Two upright rods keep a robot's lift frame in line over a 60 mm stroke, and end that stroke at the top. Heights are from the seat on which each rod's tower stands.

The tower has two dry bushes of 20 mm bore, from 72.5 to 87.5 and from 107.5 to 122.5 mm. Below them is a chamber 30 mm wide, whose shoulder at 72 is the upper stop. A rubber ring 4 mm thick must lie between the rod and that shoulder.

The frame's lower face is at 188 mm when raised. It has a 20 mm socket there, 6 deep, with an 11 mm hole on through to the top, 24 mm further up.

The turntable's reaction pushes each rod sideways with up to 750 N at the frame. The bushes get no grease. We need 2,000 rods a year.

The job is a smooth, hard slide with a stop at its foot, so the rod is turned in 16MnCr5, case hardened and ground to 19.96 mm for the bushes. A soft shaft would wear in dry running.

At the foot is a head of 28 mm, 5 mm thick, 1 mm clear of the chamber all round. With the rubber ring on it, it meets the shoulder exactly at the top of the stroke. From the head's foot to the bottom of the frame's socket makes 131 mm. When lowered, the head is still 3 mm above the tower's seat.

Sideways, 750 N acts 65 mm above the upper bush: 49 N m, or about 62 MPa in a 20 mm rod.

The top end fits the socket, and an M10 thread 20 mm deep takes a screw from above. The thread alone stays unhardened, so that it doesn't become brittle: stop-off paste covers it during carburising. The rod's outside is hardened right to the top end, because about 8.5 mm of the thread's length enters the upper bush when the lift is down.

The part in CadQuery (millimetres):

```python
"""Guide rod. The rubber ring on its head meets the tower's shoulder at the top of the stroke.

The rod is drawn from its foot at z = 0, which is 63 above the tower's seat when the lift is raised.
LOAD_Z, FRAME_Z and PAD_Z (the tower's seat) are heights above the floor.
"""

import cadquery as cq

LOAD_Z, STROKE = 310, 60
PLATFORM_T = 12
PITCH = {3: 0.5, 4: 0.7, 5: 0.8, 6: 1, 8: 1.25, 10: 1.5}
PAD_Z = 50
PIN_D = 20
PIN_PLAY = 0.04
GUIDE_HEAD, GUIDE_FLOOR_GAP, GUIDE_SOCKET, GUIDE_THREAD = (28, 5), 3, 6, 20
RING_H = 32
RING_PILOT = 2
FRAME_Z = LOAD_Z - PLATFORM_T + RING_PILOT - RING_H
FRAME_RIB = 30


def tapped(body, d, top, depth):
    """Blind threads, drilled three pitches deeper."""
    return (
        body.copyWorkplane(cq.Workplane("XY", origin=(0, 0, top)))
        .hole(d, depth)
        .copyWorkplane(cq.Workplane("XY", origin=(0, 0, top)))
        .hole(d - PITCH[d], depth + 3 * PITCH[d])
    )


GUIDE_ROD_L = FRAME_Z - FRAME_RIB + GUIDE_SOCKET - (PAD_Z + GUIDE_FLOOR_GAP + STROKE)

part = (
    cq.Workplane("XY")
    .circle(GUIDE_HEAD[0] / 2)
    .extrude(GUIDE_HEAD[1])
    .faces(">Z")
    .workplane()
    .circle((PIN_D - PIN_PLAY) / 2)
    .extrude(GUIDE_ROD_L - GUIDE_HEAD[1])
    .faces("<Z or >Z")
    .edges()
    .chamfer(0.8)
)

result = tapped(part, 10, GUIDE_ROD_L, GUIDE_THREAD)
```
